Design the piece that carries the motor of an oil-filled strain wave drive and clamps the gear's fixed ring. From that ring's rear face as zero: the ring is 60 mm across with six M3 screws of class 12.9, drawn to 2 N m, on a 54 mm circle, and a turning cup, 42 mm across, ends flush with it; the rotor shaft runs in two bearings of 8 × 16 × 5 mm; the stator is 38 mm across and 14 mm long, starting at 15 mm; a 48 mm driver board sits at 34 mm on two M2 screws on a 43 mm circle, and reads a magnet on the shaft. The housing's bore is 65.4 mm, the motor gives 0.23 N m, and the ring must hold 35 N m at stall. Each vehicle has two drives, so 40 holders a year.

Ring, bearings, stator and encoder all have to share one axis, so one turned piece locates them all. Aluminium 6061-T6 is easy to turn to these fits and strong enough for the clamping load.

A lip 2 mm deep, bored to 60.02 mm, centres the holder on the gear ring. The flange behind it is 64 mm across and 6 mm thick, and six long M3 screws clamp it and the ring together, so friction passes the stall torque: at 2 N m each screw pulls with about 3.3 kN, and at a friction coefficient of 0.1 the six hold 54 N m. A 1 mm recess, 44 mm across, keeps the turning cup off the face.

Both bearings lie side by side in a 15.99 mm bore, a light press fit, against a lip. The stator drops into a 38.04 mm bore behind them, from the same end, and is bonded there. The neck round it is 48 mm across, which leaves a 5 mm wall: enough for two M2 threads in its end face and for the board to seat squarely. The narrow neck also leaves the M3 screw heads free.

The board covers the neck's whole 38 mm opening. With a plain end face, oil and air could only leak past under it, and air left in the motor and gear would let the pressure at depth bend the board. So two notches 4 mm wide and 2 mm deep cross the neck's end face, a quarter turn from the M2 threads; their floor stays 3 mm clear of the stator. The oil goes on to the gear through the two bearings, so these must be open or have metal shields: rubber seals would shut it out.

The model, in CadQuery:

```python
"""Motor holder. The gear ring's rear face, the brief's zero, lies at z = 62 (MOTOR_Z); z runs on toward the driver board."""

import math
import cadquery as cq

FLANGE_T = 8
BEARING_W = 7
BEARING_GAP = 12
SPLINE_T = 6.5
SPLINE_PCD = 54
DRIVER_PCD = 43
BEARING_END = FLANGE_T + 2 * BEARING_W + BEARING_GAP
SPLINE_Z, DRIVER_Z = BEARING_END + 21.5, BEARING_END + 62
SPLINE_R = 30
PILOT = 2
NOTCH_W, NOTCH_DEPTH = 4, 2  # the oil's ways under the driver board
PITCH = {2: 0.4, 3: 0.5, 4: 0.7, 5: 0.8, 6: 1, 8: 1.25, 12: 1.5, 16: 1.5}
CLEAR = {2: 2.4, 3: 3.4, 4: 4.5, 5: 5.5, 6: 6.6, 8: 9}


def half_section(*points):
    """The (radius, z) outline of a turned piece; a third number chamfers that corner."""
    outline = []
    for i, (r, z, *edge) in enumerate(points):
        if not edge:
            outline.append((r, z))
            continue
        for near in (points[i - 1], points[(i + 1) % len(points)]):
            dr, dz = near[0] - r, near[1] - z
            t = edge[0] / math.hypot(dr, dz)
            outline.append((r + t * dr, z + t * dz))
    return cq.Workplane("XZ").polyline(outline).close()


MOTOR_Z = SPLINE_Z + SPLINE_T
ROTOR_SEAT = MOTOR_Z + 12.5


def make_motor_holder():
    holder = half_section(
        (22, MOTOR_Z), (SPLINE_R + 0.01, MOTOR_Z), (SPLINE_R + 0.01, MOTOR_Z - PILOT, 0.3), (SPLINE_R + 2, MOTOR_Z - PILOT, 0.4), (SPLINE_R + 2, MOTOR_Z + 6, 0.5),
        (24, MOTOR_Z + 6), (24, DRIVER_Z, 0.3), (19.02, DRIVER_Z, 0.4), (19.02, ROTOR_SEAT + 2.5), (17, ROTOR_SEAT + 2.5), (17, ROTOR_SEAT),
        (7.995, ROTOR_SEAT, 0.3), (7.995, ROTOR_SEAT - 10), (6.5, ROTOR_SEAT - 10), (6.5, MOTOR_Z + 1), (22, MOTOR_Z + 1),
    ).revolve(360, (0, 0, 0), (0, 1, 0))

    flange = cq.Workplane("XY", origin=(0, 0, MOTOR_Z + 6))
    holder = holder.cut(flange.polarArray(SPLINE_PCD / 2, 0, 360, 6).circle(CLEAR[3] / 2).extrude(-6))

    # blind threads, drilled two pitches deeper
    m, depth = 2, 5.2
    driver = cq.Workplane("XY", origin=(0, 0, DRIVER_Z))
    for d, deep in ((m, depth), (round(m - PITCH[m] + 0.01, 1), depth + 2 * PITCH[m])):
        holder = holder.cut(driver.polarArray(DRIVER_PCD / 2, 45, 360, 2).circle(d / 2).extrude(-deep))

    # one cut makes both notches, a quarter turn from the threads
    notches = driver.transformed(rotate=(0, 0, 135)).rect(2 * SPLINE_R, NOTCH_W).extrude(-NOTCH_DEPTH)
    return holder.cut(notches)


result = make_motor_holder()
```
